- Front roller in each foot of a walking toy. It rolls freely forward and locks when the foot pushes back, within 3 mm of travel.
- It turns on a fixed 2 mm steel axle between two cheeks 11.6 mm apart.
- It carries a soft ring that grips the floor: 14 mm outside, 9.5 mm bore as moulded, 7 mm wide. The ring must not slip or creep off.
- A nylon pawl, 2 mm wide, falls on to it by its own weight. The pawl's pin is 11 mm behind the axle and 5.5 mm above. The pawl lies 3.45 to 5.45 mm to one side of the middle, and its tip reaches in to 4.3 mm radius.
- Backward drag at the floor: up to 4.5 N.
- It runs without grease at the pawl, among floor dust.
- 200,000 a year.

Lost travel sets the tooth count. Eighteen teeth lock every 20°, and 20° on a 7 mm radius is 2.4 mm.

The teeth reach from 4.2 to 5.2 mm radius, with a steep face for the pawl and a long slope that lifts it when rolling forward. A drag of 4.5 N puts 4.5 x 7 / 4.7 = 7 N on one tooth. The ratchet is 2.8 mm wide, so at least 1.5 mm of the pawl's width stays on it through all side play.

Beside it is a drum of 10.1 mm. The soft ring is stretched 0.6 mm to go on, which makes it grip, and a shoulder of 10.5 mm stops it from creeping into the ratchet.

Acetal runs dry on steel and against nylon. One moulding gives drum and teeth, with the drum in the cavity and the ratchet in the core. A ring-shaped pocket from the drum's end thins the walls there to between 1.2 and 1.7 mm. The ratchet stays solid, 3.1 mm from the bore to the roots of the teeth, so it sets last and can sink or hold voids unless the moulding is kept under pressure until then. The bore is 2.15 mm, and the 11.1 mm length leaves 0.5 mm between the cheeks.

CAD program (CadQuery, mm):

```python
"""Ratchet roller."""

import math
import cadquery as cq

DRAFT, RIB_DRAFT = 3, 0.6
LEAD = 0.3
ROLLER_HALF = 5.55
RATCHET_TEETH, RATCHET_R, RATCHET_ROOT, RATCHET_WIDE = 18, 5.2, 4.2, 2.8
PAWL_HUB = 4.6
DRUM_D = 10.1
TREAD_X = -1.75
AXLE_BORE = 2.15


def slope(degrees):
    return math.tan(math.radians(degrees))


def polar(centre, radius, degrees):
    return (centre[0] + radius * math.cos(math.radians(degrees)), centre[1] + radius * math.sin(math.radians(degrees)))


def annulus(inner, outer, start, end):
    """A drafted ring pocket about the x axis, open at start."""
    draw = abs(end - start) * slope(DRAFT)
    return (
        cq.Workplane("XY")
        .polyline([(start, inner / 2), (start, outer / 2), (end, outer / 2 - draw), (end, inner / 2 + draw)])
        .close()
        .revolve(360, (0, 0, 0), (1, 0, 0))
    )


PAWL_ON = 58  # the ratchet's flank that the pawl stands against

teeth = [polar((0, 0), r, PAWL_ON + 360 * k / RATCHET_TEETH + lead) for k in range(RATCHET_TEETH)
         for r, lead in ((RATCHET_ROOT, 0), (RATCHET_R, 0), (RATCHET_R, 3))]

ratchet = cq.Workplane("YZ").workplane(offset=-ROLLER_HALF).polyline(teeth).close().extrude(RATCHET_WIDE)
shoulder = (  # the tread's shoulder
    cq.Workplane("YZ")
    .workplane(offset=RATCHET_WIDE - ROLLER_HALF)
    .circle(RATCHET_R + 0.05)
    .extrude(TREAD_X + ROLLER_HALF - RATCHET_WIDE)
)
drum = (
    cq.Workplane("YZ")
    .workplane(offset=TREAD_X)
    .circle(DRUM_D / 2)
    .extrude(ROLLER_HALF - TREAD_X, taper=RIB_DRAFT)
)
bore = cq.Workplane("YZ").circle(AXLE_BORE / 2).extrude(ROLLER_HALF + 1, both=True)

roller = (
    ratchet.union(shoulder)
    .union(drum)
    .cut(annulus(PAWL_HUB, DRUM_D - 2.7, ROLLER_HALF, -1))
    .cut(bore)
    .faces("<X or >X")
    .edges("%CIRCLE")
    .edges(cq.selectors.RadiusNthSelector(0))
    .chamfer(LEAD)
)

result = roller
```
